Steel bars up to 200 mm tall lean against this upright roller shell and turn it as they move into a saw. It runs on two sealed 6006 bearings, 30 × 55 × 13 mm, whose outer rings turn with it. Heights count from the underside of the lower bearing; the upper one's underside is 229 mm up, and the bars' lower edge 1.5 mm up. A fixed tube lies 17 mm below the datum, and a fixed cap, 64 mm across, has its rim 247 mm up. The side push is 500 N anywhere on its height, with chips and coolant about. We need 450 a year.

Since the outer rings turn under a load that stays in one direction, they must be pressed in. Drawn S355 tube, 65 mm outside with an 8 mm wall, is bored at each end to 54.98 mm for that fit, leaving 5 mm of wall round the bearings.

Each seat is 17 mm deep. A bearing pressed home lies 4 mm inside the end, and the 216 mm between the two shoulders puts the bearings at their 229 mm spacing. The 49 mm bore forms shoulders 3 mm high, which meet only the outer rings. A 0.5 mm lead-in starts the press straight.

The tube is 250 mm long. It reaches from 4 mm below the datum, just under the bars' lower edge, to 1 mm below the cap's rim. Outer edges have 1.5 mm chamfers so that bars don't catch. The outside is zinc plated, with the seats masked to keep their size.

CAD program (CadQuery, mm):

```python
"""Guide tube. Z counts from its lower end, 4 mm below the underside of the lower bearing."""

import cadquery as cq

GUIDE_D = 65
GUIDE_L = 250
GUIDE_CHAMFER = 1.5
GUIDE_WALL, SEAT_LEAD = 8, 0.5
BEARING_D = 55
BEARING_W = 13
SEAT_SINK = 4
SEAT_D = BEARING_D - 0.02  # within N7, since the outer rings turn
SEAT_DEPTH = SEAT_SINK + BEARING_W

tube = (
    cq.Workplane("XY")
    .circle(GUIDE_D / 2)
    .extrude(GUIDE_L)
    .faces("<Z or >Z")
    .edges()
    .chamfer(GUIDE_CHAMFER)
)
for end in (">Z", "<Z"):
    tube = (
        tube.faces(end)
        .workplane(origin=(0, 0, 0))
        .cboreHole(GUIDE_D - 2 * GUIDE_WALL, SEAT_D, SEAT_DEPTH)
    )
tube = (
    tube.faces("<Z or >Z")
    .edges(cq.selectors.RadiusNthSelector(0))
    .chamfer(SEAT_LEAD)
)

result = tube
```
